Design the shaft on which a sextant's index arm turns. Play of 0.02 mm here would already spoil a reading.

- Datum: the arm's underside, z = 0, on the pivot axis.
- Arm: 2.5 mm thick, with a 6 mm pilot hole and three M2 countersunk screws, 5 mm long, on R6.5 at 90°, 210° and 330°.
- Frame: face at z = −1.55, with a 20 mm hole round the shaft above the socket. The limb, which lies on the frame, is 0.05 mm under the arm and 0.02 mm under the arm's vernier.
- Brass socket: bore tapering 1 in 10, from 10 mm at z = −3.5 to 7.8 mm at z = −25.5. The shaft must be able to sink as the pair wears.
- Below the socket: a wave spring, 8 mm bore, 3 mm high as fitted, about 9 N; then a washer 1.5 mm thick with a 4.4 mm square hole, held by an M3 × 6 screw. The washer must turn with the shaft.
- Side load up to 35 N at the arm.
- Greased, with salt spray nearby.
- One per instrument, 200 a year.

Zero play with wear still to come points to a cone that a spring keeps pulling home. I turn it from phosphor bronze, which is unlike the brass socket, and the fitter laps the two together.

The cone stops 0.5 mm short of the socket's small end, and the 18 mm flange stands 0.5 mm above its top, so the shaft can sink without meeting a step or a face. The arm has less room: its vernier touches the limb once the shaft has sunk 0.02 mm, which takes only 0.02 × 0.05 = 0.001 mm of wear on the radius. The fitter must then lift the arm again with a foil shim on the flange, as thick as the shaft has sunk. The spring costs little effort: even with frictionless wedging, 9 N gives 9/0.05 = 180 N on the cone, and at a friction of 0.1 that is 180 × 0.1 × 4.5 = 81 N mm.

The flange is 3 mm thick, tapped for the three M2 screws, with a 5.98 mm pilot to centre the arm. Below the cone a 7 mm neck passes through the spring. The end is milled to a 4.26 mm square that turns the washer, so the M3 screw is not worked loose. The square is 1.4 mm long, so the screw's head bears on the washer and not on the shaft's end.

The model, in CadQuery:

```python
"""Centre. z = 0 is the frame's face, 1.55 mm below the arm's underside."""

import cadquery as cq

GAP = 0.05
PLAY = 0.04
PITCH = {3: 0.5}  # ISO metric
CENTRE_SPRING = (8, 9.6, 3)
LIMB_T = 1.5
CENTRE_D, CENTRE_T, CENTRE_PILOT, CENTRE_PCR = 18, 3, 6, 6.5
TAPER_BIG, TAPER_SMALL, TAPER_L, SQUARE = 10, 7.8, 22, 4.3  # 1 in 10; the pair is lapped until the arm lies over the limb
TAPER_ROOM, CENTRE_NECK = 0.5, 7  # the flange stands clear, so that the spring draws the cone home as it wears
WASHER_T = 1.5
END_THREAD = 6.8
ARM_Z, ARM_T = LIMB_T + GAP, 2.5
ARM_TOP = ARM_Z + ARM_T


def section(*points):
    """The half section of a turned piece, through (diameter, z) corners."""
    return cq.Workplane("XZ").polyline([(d / 2, z) for d, z in points]).close()


def blind(d, mouth, end):
    """Corners of a tapped blind hole, from its mouth to the drill's point."""
    p = PITCH[d] if end > mouth else -PITCH[d]
    core = d - PITCH[d]
    return [(d, mouth), (d, end), (core, end), (core, end + 2 * p), (0, end + 2 * p + 0.3 * core * p / PITCH[d])]


def square_end(across, z0, z1):
    """The waste around four flats milled on a shaft."""
    return cq.Workplane("XY", origin=(0, 0, z0)).circle(across).rect(across, across).extrude(z1 - z0)


TAPER_TOP = ARM_Z - CENTRE_T - TAPER_ROOM
TAPER_END = TAPER_TOP - TAPER_L
CENTRE_SHOULDER = TAPER_END - CENTRE_SPRING[2]


def taper(z):
    return TAPER_SMALL + (TAPER_BIG - TAPER_SMALL) * (z - TAPER_END) / TAPER_L, z


end, cone, flange = CENTRE_SHOULDER - WASHER_T + 0.1, TAPER_END + TAPER_ROOM, ARM_Z - CENTRE_T
centre = (
    section(*blind(3, end, end + END_THREAD)[::-1], (6, end), (6, CENTRE_SHOULDER), (CENTRE_NECK, CENTRE_SHOULDER), (CENTRE_NECK, cone),
            taper(cone), taper(flange), (CENTRE_D, flange), (CENTRE_D, ARM_Z), (CENTRE_PILOT - 0.02, ARM_Z),
            (CENTRE_PILOT - 0.02, ARM_TOP - 0.5), (CENTRE_PILOT - 0.62, ARM_TOP - 0.2), (0, ARM_TOP - 0.2))
    .revolve(360, (0, 0, 0), (0, 1, 0))
    .cut(square_end(SQUARE - PLAY, end, CENTRE_SHOULDER))
)
screws = (
    cq.Workplane("XY", origin=(0, 0, flange - 1))
    .polarArray(CENTRE_PCR, 90, 360, 3)
    .circle(2 / 2)
    .extrude(CENTRE_T + 2)
)

result = centre.cut(screws)
```
